Between a stack of disc springs and a load cell we need a seat that centres both and passes 20 kN, many thousand times.

Measure from the floor of the springs' pocket. The stack is 11.6 mm high at rest and 9.6 at full load. The upper spring has a 41 mm bore, and its inner rim, about 1 mm wide, faces up. The load cell is a ring, 50 outside and 22 inside, whose underside lies 16 mm above the floor at rest. A 20 mm screw turns in the middle, and its fixed bush, 26.1 across, stands 8 mm up from the floor. Everything is lightly greased. We build 300 a year.

The spring touches the seat on a ring only 1 mm wide: 132 mm² for 20 kN, or about 150 MPa, repeated with every cycle. That calls for a strong steel, so I turn the seat from 42CrMo4 bar and blacken it.

Below, a 40.6 mm pilot, 5 mm long, centres the upper spring. Above, a recess 50.2 mm wide and 2 mm deep centres the load cell. The flange is 56 mm across and 6.4 thick, which leaves 4.4 mm under the cell and puts it at 16 mm. The cell's ring lies right over the spring's rim, so the flange hardly bends.

The bore is 27 mm, not just clear of the screw: the pilot's end sits 6.6 mm above the floor at rest, already below the bush's top, and must slide down round it.

The model, in OpenSCAD:

```openscad
// Spring seat. z = 0 bears on the upper disc spring.

$fn = 96;

SEAT_FLANGE = [56, 6.4];
SEAT_PILOT = [40.6, 5];
SEAT_BORE = 27;
CELL_SEAT = [50.2, 2];
EDGE = 0.5;

flange = SEAT_FLANGE[0];
top = SEAT_FLANGE[1];
pilot = SEAT_PILOT[0];
pilot_l = SEAT_PILOT[1];

module spring_seat() {
    seat_z = top - CELL_SEAT[1];

    rotate_extrude()
        polygon([
            [SEAT_BORE / 2, -pilot_l],
            [pilot / 2 - EDGE, -pilot_l],
            [pilot / 2, -pilot_l + EDGE],
            [pilot / 2, 0],
            [flange / 2, 0],
            [flange / 2, top - EDGE],
            [flange / 2 - EDGE, top],
            [CELL_SEAT[0] / 2, top],
            [CELL_SEAT[0] / 2, seat_z],
            [SEAT_BORE / 2, seat_z]
        ]);
}

spring_seat();
```
